Twelve of these insulate the coils of a servo motor's stator, so we need 240,000 a year. Each is wound off the motor with 42 turns of 0.65 mm wire, then slid inward over a steel tooth. Let x run out from the motor's axis along the tooth, and z along the motor from mid-stack.

- Tooth: 5.6 mm wide and 54 mm long, from its shoe at x = 23 to its tip at 32.8.
- Neighbouring coils are 30° apart. A 0.125 mm film covers each side of the coil and is folded behind the bobbin at both ends of the winding.
- A yoke ring at 160 °C then slides on from the +z end. Its inner flats are at x = 32.2, with a notch for each tooth tip. It must stop at z = -27.
- Two 0.8 mm terminal pins point to -z at x = 32, y = ±2.8, and enter a circuit board at z = -34.

The winding's hot spot reaches 126 °C.

Glass-filled PBT of V0 grade stands the 126 °C and is moulded, as 240,000 a year requires. The mould halves open across the winding channel, and slides form the window and the pin holes.

The barrel's side walls are only 0.75 to 0.85 mm, to leave room for copper. The window widens inward by 0.6° a side, so it finds the tooth easily. The channel is 7.1 mm, enough for ten turns in a layer. The flanges are 0.9 mm thick, 12.3 mm wide inside and 16.1 mm outside, and stay within the 30° share.

At the +z end a nose falls from x = 32.8 to 31.9 and leads the hot yoke on. At the other end the terminal block rises to x = 33.6, so the yoke stops against it. The barrel stands 0.2 mm proud behind the outer flange and keeps the yoke off the folded film.

CAD program (build123d, mm):

```python
"""Bobbin. X runs out along the tooth from the motor's axis; Z = 0 is the middle of the stack."""

import math
from build123d import *

FRAME = 80
STACK = 54
TOOTH_W = 5.6
SHOE_R = 23
YOKE_R = 32.2
TOOTH_R = 32.8
BOBBIN_WALL, BOBBIN_FLANGE, BOBBIN_PLAY, BOBBIN_END, BOBBIN_HALF_L = 0.85, 0.9, 0.1, 1.5, 34
BOBBIN_WIDTHS, BOBBIN_CORNER, BOBBIN_DRAFT, TUCK_ROOM = (11.6, 12.3, 16.1), 2.5, 0.6, 0.3  # inner flange's back and face, outer flange
NOSE_TIP_W, NOSE_LAND = 3.2, 1  # a ramp ahead of each tooth leads the yoke on
TERMINAL_W, TERMINAL_X, TERMINAL_END, WIRE_SLOT_W = 10, 33.6, 32.5, 1.2  # the terminal block is also the yoke's stop
PIN_D = 0.8
PIN_DEPTH = 3
PIN_GRIP = 0.01
COIL_PAD_R = 32.1
COIL_PAD_ANGLE = 5


def polar(radius, angle):
    return (radius * math.cos(math.radians(angle)), radius * math.sin(math.radians(angle)))


PINS = [polar(COIL_PAD_R, side * COIL_PAD_ANGLE) for side in (-1, 1)]  # a coil's start and finish
UP = (Align.CENTER, Align.CENTER, Align.MIN)


def level(z):
    return Plane.XY.offset(z)


def at(points, z, flip=False):
    return [Location((x, y, z), (180 * flip, 0, 0)) for x, y in points]


BOBBIN_IN, BOBBIN_BACK, BOBBIN_OUT = SHOE_R, YOKE_R - TUCK_ROOM, YOKE_R - BOBBIN_PLAY
COIL_IN, COIL_OUT = BOBBIN_IN + BOBBIN_FLANGE, BOBBIN_BACK - BOBBIN_FLANGE
WINDOW = (TOOTH_W + 2 * BOBBIN_PLAY, STACK + 2 * BOBBIN_PLAY)
BARREL = (WINDOW[0] + 2 * BOBBIN_WALL, WINDOW[1] + 2 * BOBBIN_END, BOBBIN_END)


def bobbin_window():
    with BuildPart(mode=Mode.PRIVATE) as window:
        with BuildSketch(Plane.YZ.offset(BOBBIN_OUT)):
            Rectangle(*WINDOW)
        extrude(amount=BOBBIN_IN - BOBBIN_OUT, taper=-BOBBIN_DRAFT)
    return window.part


def wire_slot():
    """It takes the coil's start down to the barrel, clear of the layers."""
    with BuildPart(mode=Mode.PRIVATE) as slot:
        with Locations((COIL_OUT, 0, -BARREL[1] / 2)):
            Box(TERMINAL_X - COIL_OUT, WIRE_SLOT_W, TERMINAL_END - BARREL[1] / 2, align=(Align.MIN, Align.CENTER, Align.MAX))
    return slot.part


def terminal_room():
    """The gap in the outer flange where the wire is wrapped, and the pins' holes."""
    with BuildPart(mode=Mode.PRIVATE) as room:
        with Locations((COIL_OUT, 0, -TERMINAL_END)):
            Box(TERMINAL_W, TERMINAL_W, FRAME / 2, align=(Align.MIN, Align.CENTER, Align.MAX))
        with Locations(*at(PINS, -TERMINAL_END)):
            Cylinder((PIN_D - PIN_GRIP) / 2, PIN_DEPTH, align=UP)
    return room.part


back, face, outer = (width / 2 for width in BOBBIN_WIDTHS)
lean, end = 2 * outer * math.tan(math.radians(BOBBIN_DRAFT)), WINDOW[1] / 2
with BuildPart() as bobbin:
    for x, near, far in ((BOBBIN_IN, back, face), (COIL_OUT, outer, outer)):
        for offset, half in ((0, near), (BOBBIN_FLANGE, far)):
            with BuildSketch(Plane.YZ.offset(x + offset)) as cheek:
                Rectangle(2 * half, 2 * BOBBIN_HALF_L)
                chamfer(cheek.vertices().group_by(Axis.Y)[-1], BOBBIN_CORNER)
        loft(ruled=True)
    with Locations((COIL_OUT, 0, -end)):
        Box(TERMINAL_X - COIL_OUT, TERMINAL_W, TERMINAL_END - end, align=(Align.MIN, Align.CENTER, Align.MAX))
    for z, top, width in ((end, TOOTH_R, TOOTH_W), (end + NOSE_LAND, TOOTH_R, TOOTH_W), (BOBBIN_HALF_L, BOBBIN_BACK, NOSE_TIP_W)):
        with BuildSketch(level(z)):
            with Locations((COIL_OUT, 0)):
                Rectangle(top - COIL_OUT, width, align=(Align.MIN, Align.CENTER))
    loft(ruled=True)
    with BuildSketch():  # draft on the winding's side of both flanges
        Polygon((COIL_IN, 0), (COIL_IN - lean, -2 * outer), (COIL_OUT + lean, -2 * outer), (COIL_OUT, 0),
                (COIL_OUT + lean, 2 * outer), (COIL_IN - lean, 2 * outer), align=None)
    extrude(amount=STACK, both=True, mode=Mode.SUBTRACT)
    with BuildSketch(Plane.YZ.offset(BOBBIN_IN)):  # it stands proud behind the outer flange and keeps the yoke off the tucks
        RectangleRounded(*BARREL)
    extrude(amount=BOBBIN_OUT - BOBBIN_IN)
    add([bobbin_window(), wire_slot(), terminal_room()], mode=Mode.SUBTRACT)

result = bobbin.part
```
